- Keeps rain and dust out of an equipment bay in a welded steel mast, under a folded cover and a flat hatch that are both removed for service.
- Datum: the mast's lower edge and centreline. All seats lie in one plane.
- Seats: bottom beam 0 to 50 mm high, top beam 491 to 541, a cross bar 263 to 313, and posts from 156 to 186 mm each side. The beams' corners have a 7.5 mm radius, the posts' 4.5 mm. Where these parts meet under the gasket, the welds are dressed flush.
- The hatch spans 15 to 283 mm high and ±166 mm.
- The cover's lips span 285 to 524 mm high. Its side walls, 1.9 mm thick, stand on edge at 161 to 163 mm from the centre.
- M5 screws at 0 and ±130 mm, in rows at 25, 273, 293 and 516 mm.
- The welded, painted seats are not perfectly flat.
- 60 a year.

Cover and hatch meet on the same cross bar, so one gasket can serve both, and there is no joint between two gaskets to leak. It is cut from 3 mm closed-cell EPDM sponge, which shuts out water at a cut edge. Squeezed to about 2 mm, it evens out paint and weld distortion under light M5 screws.

The outline is 332 × 511 mm with two windows 312 mm wide. That leaves 10 mm strips on the posts. The inner 4.5 mm of each lies over the post's rounded corner and the outer 5.5 mm on flat steel, where the cover's thin side walls press, close to the curve. The lower window starts at 42.5 mm and the upper one ends at 498.5 mm, where the beams' corners begin to curve away, so on the beams the sponge lies on flat steel only. The bar's full 50 mm is covered, for both screw rows. The holes are 6 mm, loose on the screws. One side is glued to the mast, so the gasket stays put when the hatch comes off.

The part in CadQuery (millimetres):

```python
"""Cover gasket. Lies under cover and hatch; x runs across the mast from its centreline, y up it, with the mast's lower edge at y = 137."""

import cadquery as cq

MAST_DEEP = 100
MAST_Y = 186
MAST_LOW = 137
MAST_TOP = 678
BEAM, POST = (MAST_DEEP, 50, 5), (MAST_DEEP, 30, 3)
BOTTOM_Z, TOP_Z, BAY_LOW, BAY_Y = MAST_LOW + BEAM[1] / 2, MAST_TOP - BEAM[1] / 2, MAST_LOW + BEAM[1], MAST_Y - POST[1]
POST_Z = (MAST_LOW + MAST_TOP) / 2
FOAM = 3
COVER_Z = 94
COVER_MID = 541.5
COVER_SCREWS = (-130, 0, 130)
COVER_ROWS = (2 * COVER_MID - TOP_Z, TOP_Z)
COVER_BAR = 50
COVER_BAR_Z = 425
HATCH_Y = 166
HATCH_EDGE = 10
HATCH_ROWS = (BOTTOM_Z, 410)

windows = (BAY_LOW - 1.5 * BEAM[2], COVER_BAR_Z - COVER_BAR / 2), (COVER_BAR_Z + COVER_BAR / 2, COVER_MID + COVER_Z)

gasket = (
    cq.Workplane("XY")
    .center(0, POST_Z)
    .rect(2 * HATCH_Y, TOP_Z - BOTTOM_Z + 2 * HATCH_EDGE)
    .extrude(FOAM)
    .edges("|Z")
    .fillet(4)
)
for low, high in windows:
    window = (
        cq.Workplane("XY")
        .center(0, (low + high) / 2)
        .rect(2 * BAY_Y, high - low)
        .extrude(FOAM)
        .edges("|Z")
        .fillet(3)
    )
    gasket = gasket.cut(window)

result = (
    gasket.faces(">Z")
    .workplane(origin=(0, 0, 0))
    .pushPoints([(y, z) for y in COVER_SCREWS for z in HATCH_ROWS + COVER_ROWS])
    .hole(6)
)
```
